Design the block that closes the drive end of a linear module's frame, holds the screw's bearing sleeve and carries the motor mount. Origin: centre plane, frame underside, frame end face.
- Frame: 65 wide, M5 threads at (±28, 61.5) and (±17.5, 7.5), holes for 4 mm dowels at (±26, 8).
- Sleeve: on the screw axis at (0, 50), 47.07 outside, pressed in from the frame's side; its flange is 51 across and 2.9 thick. It must not tilt.
- Motor mount: four M6 screws on 42 wide x 55 high about the axis.
- A cover on the frame's side: two M3 screws at (±27, 75.3).
- Load: up to 9 kN along the axis, away from the frame, when the carriage hits its far stop.
- A tooling plate may pass at height 85; the frame alone must rest on the bed.
- 1,500 a year.

The faces and bores must agree with one another, so the block is milled from 6061-T6 bar, with joint face, sleeve bore, dowel and screw holes in one set-up.

It is 24 mm thick. Behind a 3 mm recess for the flange that leaves a 21 mm press seat to hold the sleeve square. The flange bears on the recess, so the 9 kN load does not rely on the press fit. The M6 threads are 12 mm deep.

At 9 kN the two upper M5 screws share 9 x 42.5/54 = 7.1 kN, reckoned about the lower pair. Their heads sink 5 mm into slots that break out at the sides, because the screws must follow the frame's walls. Only 1.25 mm remains beside each hole; the dowels, pressed into 3.98 mm holes, take the shear.

The outline is 64 wide and runs from 3 to 84 high, clear of bed and tooling plate, under a three-faceted roof.

The model, in CadQuery:

```python
"""Drive block."""

import math
import cadquery as cq

AXIS_Z = 50
EDGE = 0.3  # broken edges and the mouths of holes
LEAD_IN = 0.5
DRILL_POINT = 140
PITCH = {2: 0.4, 3: 0.5, 4: 0.7, 5: 0.8, 6: 1}  # ISO 261, coarse
CLEARANCE = {2: 2.4, 3: 3.4, 4: 4.5, 5: 5.5}  # ISO 273, medium
UPPER_PORT = (28, 61.5)
LOWER_PORT = (17.5, 7.5)
END_SCREW = 5
DOWEL_AT = (26, 8)
DOWEL_L = 12
DOWEL_DRILL = 3.8
DOWEL_TIGHT = (3.98, DOWEL_L / 2, DOWEL_DRILL, 7.5)  # reamed P7: size and depth, drill and depth
BODY_W = 64
BLOCK_BOTTOM, BLOCK_TOP, ROOF_W, ROOF_SLOPE, BLOCK_CHAMFER = 3, 84, 37, 20, 1
DRIVE_BLOCK_T = 24
HEAD_SLOT_W, HEAD_SLOT_DEPTH = 9, 5
MOTOR_SCREW, MOTOR_PITCH = 6, (42, 55)
MOTOR_DEPTH = 12
SLEEVE_D = 47
FLANGE_T = 3
FLANGE_SEAT_D = 51.5
SMALL_SCREW = 3
SMALL_DEPTH = 9
COVER_SCREW = (27, 75.3)  # y, z of the cover's screws
SIDES = (-1, 1)


def both_sides(half):
    """A symmetric outline from its right half, listed upward."""
    return [*half, *[(-y, z) for y, z in reversed(half)]]


def pairs(*spots):
    """Left and right places on an end face."""
    return [(side * y, z) for y, z in spots for side in SIDES]


def at_each(places, tool):
    """Copies of a tool at the places of a workplane."""
    return places.eachpoint(lambda loc: tool.val().moved(loc), True)


def revolved(*points):
    """A solid from (radius, z) points, revolved about z."""
    return cq.Workplane("XZ").polyline(points).close().revolve(360, (0, 0, 0), (0, 1, 0))


def stepped_hole(d, depth, drill, drill_depth):
    """A chamfered hole of d over a drilled one with its point; the mouth is at z = 0."""
    point = drill / 2 / math.tan(math.radians(DRILL_POINT / 2))
    return revolved(
        (0, 0),
        (d / 2 + EDGE, 0),
        (d / 2, -EDGE),
        (d / 2, -depth),
        (drill / 2, -depth),
        (drill / 2, -drill_depth),
        (0, -drill_depth - point),
    )


def tap_drill(d, depth):
    """Diameter and depth of the hole under a thread."""
    return round(d - PITCH[d], 2), depth + 3 * PITCH[d]


def tapped_hole(d, depth):
    return stepped_hole(d, depth, *tap_drill(d, depth))


def seat(d, depth, lead=LEAD_IN):
    """A flat-bottomed bore with a lead-in; the mouth is at z = 0."""
    return revolved((0, 0), (d / 2 + lead, 0), (d / 2, -lead), (d / 2, -depth), (0, -depth))


def roof(top):
    """The eave and the edge of the flat top, on the right side."""
    return [(BODY_W / 2, top - (BODY_W - ROOF_W) / 2 * math.tan(math.radians(ROOF_SLOPE))), (ROOF_W / 2, top)]


def head_slots(side_port):
    """Seats for four screw heads, open to the sides and to the underside."""
    back = cq.Workplane("YZ", origin=(-DRIVE_BLOCK_T, 0, 0))
    side_slots = (
        back.pushPoints(pairs((side_port[0] + HEAD_SLOT_W / 2, side_port[1])))
        .slot2D(2 * HEAD_SLOT_W, HEAD_SLOT_W)
        .extrude(HEAD_SLOT_DEPTH)
    )
    lower_slots = (
        back.pushPoints(pairs((LOWER_PORT[0], LOWER_PORT[1] - HEAD_SLOT_W / 2)))
        .slot2D(2 * HEAD_SLOT_W, HEAD_SLOT_W, 90)
        .extrude(HEAD_SLOT_DEPTH)
    )
    return side_slots.union(lower_slots)


FRONT = cq.Workplane("YZ")
MOTOR_FACE = cq.Workplane(cq.Plane(origin=(-DRIVE_BLOCK_T, 0, AXIS_Z), xDir=(0, -1, 0), normal=(-1, 0, 0)))

block = (
    cq.Workplane("YZ")
    .polyline(both_sides([(BODY_W / 2, BLOCK_BOTTOM), *roof(BLOCK_TOP)]))
    .close()
    .extrude(-DRIVE_BLOCK_T)
    .edges("|X")
    .edges("not >Z")
    .chamfer(BLOCK_CHAMFER)
    .faces("<X")
    .edges()
    .chamfer(BLOCK_CHAMFER)
)

result = (
    block.cut(head_slots(UPPER_PORT))
    .cut(at_each(FRONT.pushPoints([(0, AXIS_Z)]), seat(FLANGE_SEAT_D, FLANGE_T, EDGE)))
    .cut(at_each(FRONT.workplane(offset=-FLANGE_T).pushPoints([(0, AXIS_Z)]), seat(SLEEVE_D, DRIVE_BLOCK_T)))
    .cut(at_each(FRONT.pushPoints(pairs(UPPER_PORT, LOWER_PORT)), seat(CLEARANCE[END_SCREW], DRIVE_BLOCK_T, EDGE)))
    .cut(at_each(FRONT.pushPoints(pairs(DOWEL_AT)), stepped_hole(*DOWEL_TIGHT)))
    .cut(at_each(FRONT.pushPoints(pairs(COVER_SCREW)), tapped_hole(SMALL_SCREW, SMALL_DEPTH)))
    .cut(at_each(MOTOR_FACE.rarray(*MOTOR_PITCH, 2, 2), tapped_hole(MOTOR_SCREW, MOTOR_DEPTH)))
)
```
